- Closes the hole above a chiller's sight glass and steadies the top of the glass. The user or a technician pulls it out by hand to draw the glass upward.
- Datum: the top surface of the plastic front panel, on the axis of the hole.
- Panel: a round 12 mm hole through a wall about 3 mm thick, free underneath.
- Glass: a vertical tube, 8 mm outside and 5 mm bore, on the same axis. Its top end is 1 mm below the datum.
- The glass is joined to the tank at its foot. Air must pass in and out at the top, or the level in it will not follow the tank.
- Liquid normally stays at least 70 mm below this point. It is water-glycol, and spills may land on the plug from above.
- No load but the pull of the fingers; the plug must not fall out when the unit is carried.
- Make 2,000 a year.

The plug must snap into a plain hole, grip glass without chipping it and come out again by hand. A soft moulded TPE does all three in one piece.

The head is 15 mm across and 1.5 thick, so it covers the 12 mm hole by 1.5 mm all round. Below it a straight neck of 3.4 mm spans the panel wall. Then comes a barb of 12.6 mm, 0.3 mm a side larger than the hole, which holds the plug in. The tip tapers to 11.6 mm to find the hole. The barb is an undercut, but the material is soft enough to be pushed off the mould, so no slide is needed.

The pocket for the glass is 7 mm deep and narrows from 8.0 to 7.7 mm. The mouth is the size of the tube, which is gripped further up. The pocket ends 1 mm below the panel's top, where the glass ends.

A 1.5 mm hole through the head vents the glass and still lets in little of a spill.

CAD program (CadQuery, mm):

```python
"""Glass plug."""

import cadquery as cq

WALL = 3
GLASS_D = 8
PLUG_D = 15
PLUG_HOLE = 12
VENT_HOLE = 1.5


def turned(*outline):
    """An outline of (r, z), revolved about z."""
    return cq.Workplane("XZ").polyline(outline).close().revolve(360, (0, 0, 0), (0, 1, 0))


vent, head, shank, glass = VENT_HOLE / 2, PLUG_D / 2, PLUG_HOLE / 2, GLASS_D / 2
barb = [(shank - 0.05, 0), (shank - 0.05, -WALL - 0.4), (shank + 0.3, -WALL - 1.4), (shank - 0.2, -8)]

result = turned((vent, 1.5), (head - 0.5, 1.5), (head, 1), (head, 0), *barb, (glass, -8), (glass - 0.15, -1), (vent, -1))
```
